The front end of a gate ram needs a cap that closes its roof-shaped rod cover and clamps it endwise. Distances run forward from the vertical axis of the rod's eye, with the rod right out. The cover has a 2 mm wall and ends at 9 mm; it is 76 mm wide at the axis, below which its sides run in straight, 23° from upright; its ridge is 39 mm above the rod's axis, but is cut down to 28 mm over the last 21 mm, and its open underside ends 19 mm below. Two M6 rods, 28.5 mm to each side and level with the axis, end at 46 mm and take sleeve nuts of 10 mm across flats with 11 mm of thread. The eye is 34 mm across. A bracket 12 mm thick hangs from it, 23 to 35 mm below the axis, and swings from straight back to 10° forward of square across the ram; its end is rounded to 18 mm about the eye's axis, and its sides flare by 9° each. Rain, knocks in transport; 4,000 a year.

It's a hollow, rounded shell that gets knocked, so I die-cast it in A380, with walls of about 3 mm, and powder-coat it. The die opens along the ram.

- **Fit:** the shell has 0.2 mm round the rod cover at the cover's end, which draft opens to 0.6 mm at the rear edge of the ridge. Low on each side, though, its inside curves in where the cover runs straight, and with no more room than that the two would overlap by up to 0.16 mm. So the inside is relieved by 0.4 mm there, from 15 mm below the axis downward, and from the rear edge to 10 mm ahead of the eye, which leaves at least 0.2 mm. Three ribs inside, one at the ridge and one at each side, meet the cover's end and pass the clamping force on. Each side rib bears on only 5 mm² of the cover, so the nuts get 0.5 N m and no more: about 420 N a side, or 83 MPa. So little won't keep them from working loose, so they go on with thread locker.
- **Nuts:** each sits in a well that narrows from 15 mm at the mouth to 14.2 mm at the floor, wide enough for a 10 mm box spanner. The well's floor is 37 mm ahead of the eye, so the rod enters the nut by 9 mm.
- **Underside:** open as far as the chin, so that the bracket can swing beneath the eye.
- **Front:** a curved brow with 10 mm rounded edges has no corner to chip.

A band at the rear, sunk by 0.7 mm at the sides and 1 mm at the ridge, overlaps the rod cover; its wall is only 1.7 to 2.1 mm, and 1.5 mm where the inside is relieved; a slide on each side forms it. The brow carries a shallow shield-shaped panel. A small flat under the chin takes the casting gate.

CAD program (build123d, mm):

```python
"""Nose plug. X runs forward from 25 mm behind the eye's axis, Y across the ram, Z up from the rod's axis."""

import math
from functools import cache
from build123d import *

DRAFT = math.tan(math.radians(0.7))             # of the die-cast covers, along the ram
SHELL = 2.5                                     # the brow's wall is 0.5 more; that of the sides follows from the radii
GABLE_RIDGE, GABLE_SIDE, GABLE_LEAN = 30, 29, 23
COVER_R = 9
COVER_RELIEF = -19
RIDGE_CUT = 21
NOSE_L, NOSE_R, NOSE_GAP, NOSE_EDGE = 84, 12, 0.2, 10
NOSE_MOUTH = [(0, 43), (9, 27), (20, 9), (25, -6), (25.5, COVER_RELIEF)]
NOSE_STEP_LINE = [(11, 45), (17, 40), (32, 34.5), (49, 22), (55, 4), (55.5, COVER_RELIEF)]
NOSE_BROW = [(33, 42.5), (68, 28), (NOSE_L - 0.5, -4)]
NOSE_CHIN = [(60, COVER_RELIEF), (66, -22), (69, -30), (70, -42)]
NOSE_PANEL = [(0, 38), (7, 24), (14, 12), (19, -1), (17, -20), (0, -29)]    # half of the sunken shield on the brow, from the front
NOSE_STEP, NOSE_STOP_X, NOSE_RIB, NOSE_LOW = 0.7, 34, 2.5, -37.7
NOSE_RELIEF = (0.4, -15, 35)                    # inside, low on each side: depth, upper edge, front end
NUT_WELL_D, NUT_WELL_X = 15, 62                 # room for a 10 mm box spanner
TIE_R = 28.5


def rounded(x, w, h, r, z=0):
    """A rounded rectangle across the ram at station x."""
    with BuildSketch(Plane.YZ.offset(x)) as section:
        with Locations((0, z)):
            RectangleRounded(w, h, r)
    return section.sketch


def tapered(*sections):
    """A ruled body through the sections."""
    with BuildPart() as body:
        loft(sections, ruled=True)
    return body.part


def side_face(curve, closing, y=0):
    """An outline seen from the side: a smooth curve, closed by straight lines through more points."""
    with BuildSketch(Plane.XZ.offset(-y)) as face:
        with BuildLine():
            Spline(*curve)
            Polyline(curve[-1], *closing, curve[0])
        make_face()
    return face.sketch


def across(curve, closing, half=70):
    """That outline, drawn right across the ram."""
    with BuildPart() as body:
        extrude(side_face(curve, closing), amount=half, both=True)
    return body.part


def cone_x(x0, d0, x1, d1, y=0, z=0):
    """A drafted round along the ram."""
    with BuildPart() as body:
        with Locations(Plane((x0, y, z), x_dir=(0, 1, 0), z_dir=(1, 0, 0))):
            Cone(d0 / 2, d1 / 2, x1 - x0, align=(Align.CENTER, Align.CENTER, Align.MIN))
    return body.part


def shield_outline(x, r):
    """The gable with a round chin."""
    chin = GABLE_SIDE * math.cos(math.radians(GABLE_LEAN))
    y, z = chin * math.cos(math.radians(GABLE_LEAN)), -chin * math.sin(math.radians(GABLE_LEAN))
    with BuildSketch(Plane.YZ.offset(x)) as section:
        with BuildLine():
            Polyline((y, z), (GABLE_SIDE, 0), (0, GABLE_RIDGE), (-GABLE_SIDE, 0), (-y, z))
            ThreePointArc((-y, z), (0, -chin), (y, z))
        make_face()
        offset(amount=r)
    return section.sketch


def nose_brow(inset):
    """All that lies behind the nose's curved front."""
    (x0, z0), (x1, z1), (x2, z2) = NOSE_BROW
    with BuildPart() as body:
        with BuildSketch(Plane.XZ):
            with BuildLine():
                arc = ThreePointArc((x0 - 0.3 * inset, z0 - inset), (x1 - 0.7 * inset, z1 - 0.7 * inset), (x2 - inset, z2))
                chin = TangentArc(arc @ 1, (x2 - inset - 4, -45), tangent=arc % 1)
                Polyline(chin @ 1, (-40, -45), (-40, 50), (x0 - 5, 50), arc @ 0)
            make_face()
        extrude(amount=60, both=True)
    return body.part


def nose_body(r, inset, rear, edge):
    """The outline, of corner radius r at the rod cover's end, closed by the brow and rounded along it."""
    with BuildPart() as body:
        add(tapered(*[shield_outline(x, r - DRAFT * (x - NOSE_STOP_X)) for x in (rear, NOSE_L + 2)]))
        add(nose_brow(inset), mode=Mode.INTERSECT)
        brow = [f for f in body.faces().filter_by(GeomType.CYLINDER) if abs(f.axis_of_rotation.direction.Y) > 0.99]
        fillet([e for f in brow for e in f.edges() if sum(e in g.edges() for g in brow) == 1], edge)
    return body.part


def nose_behind(line, shift=0.0):
    line = [(x + shift, z) for x, z in line]
    return across(line, [(line[-1][0], -80), (-40, -80), (-40, 80), (line[0][0], 80)], 90)


def nose_under(shift=0.0):
    """The open underside, up to the chin."""
    line = [(x + shift, z + shift) for x, z in NOSE_CHIN]
    return across(line, [(line[-1][0], -80), (-45, -80), (-45, line[0][1] + 1.4)], 90)


def nose_room(grow=0.0):
    return nose_body(COVER_R + NOSE_GAP + grow, SHELL + 0.5 - grow, -20, NOSE_EDGE - SHELL + grow)


def nose_relief():
    """Room for the rod cover's straight sides, low down where the shell curves in."""
    depth, top, front = NOSE_RELIEF
    with BuildPart() as relief:
        add(tapered(*[shield_outline(x, COVER_R + NOSE_GAP + depth - DRAFT * (x - NOSE_STOP_X)) for x in (0, front)]))
        with BuildSketch(Plane.XZ):                                                      # its upper edge is drafted too
            Polygon((-1, top + DRAFT * (front + 1)), (-1, -60), (front + 1, -60), (front + 1, top - DRAFT), align=None)
        extrude(amount=60, both=True, mode=Mode.INTERSECT)
    return relief.part


def nose_wells():
    with BuildPart() as wells:
        for y in (TIE_R, -TIE_R):
            add(cone_x(NUT_WELL_X, NUT_WELL_D - 0.8, NOSE_L + 4, NUT_WELL_D + 0.4, y))
            add(cone_x(NUT_WELL_X - 6, 6.6, NUT_WELL_X + 1, 7.1, y))
    return wells.part


def nose_panel():
    """The sunken shield on the brow."""
    with BuildPart() as panel:
        with BuildSketch(Plane.YZ.offset(NOSE_STOP_X)):
            with BuildLine():
                Spline(*NOSE_PANEL, tangents=((0.5, -1), (-1, 0)))
                mirror(about=Plane.YZ)
            make_face()
        extrude(amount=NOSE_L)
        add(nose_brow(NOSE_STEP), mode=Mode.SUBTRACT)
    return panel.part


@cache
def make_nose_plug():
    with BuildPart() as inside:                                                          # bosses for the nuts, and ribs that stop the rod cover
        for side in (1, -1):
            add(tapered(*[rounded(x, 2 * d, d, d / 2 - 1).moved(Pos(0, side * (TIE_R + d / 2))) for x, d in ((NUT_WELL_X - 3.5, NUT_WELL_D + 3.5), (NOSE_L, NUT_WELL_D + 5.5))]))
            add(tapered(rounded(NOSE_STOP_X, 10, NOSE_RIB, 0.5).moved(Pos(0, side * 39.5)), rounded(NOSE_L, 13, NOSE_RIB + 1.8, 0.5).moved(Pos(0, side * 39.5))))
        add(tapered(rounded(NOSE_STOP_X - RIDGE_CUT, NOSE_RIB, 12, 0.5, 40), rounded(NOSE_L, NOSE_RIB + 2.4, 17, 0.5, 40)))
        add(nose_room(1), mode=Mode.INTERSECT)
    with BuildPart() as skirt:                                                           # the sunken band that overlaps the rod cover
        add(tapered(shield_outline(-3, NOSE_R - NOSE_STEP), shield_outline(NOSE_STEP_LINE[-1][0] + 4, NOSE_R - NOSE_STEP - 0.3)))
        add(nose_behind(NOSE_STEP_LINE, 3), mode=Mode.INTERSECT)
    with BuildPart() as nose:
        add(nose_body(NOSE_R, 0, -2, NOSE_EDGE))
        add(nose_behind(NOSE_STEP_LINE), mode=Mode.SUBTRACT)
        add(skirt.part)
        add(nose_room(), mode=Mode.SUBTRACT)
        add(inside.part)
        for cutter in (nose_behind(NOSE_MOUTH), nose_under(), nose_relief(), nose_wells(), nose_panel()):
            add(cutter, mode=Mode.SUBTRACT)
        split(bisect_by=Plane.XY.offset(NOSE_LOW))                                       # a small flat under the chin takes the gate
    return nose.part


result = make_nose_plug()
```
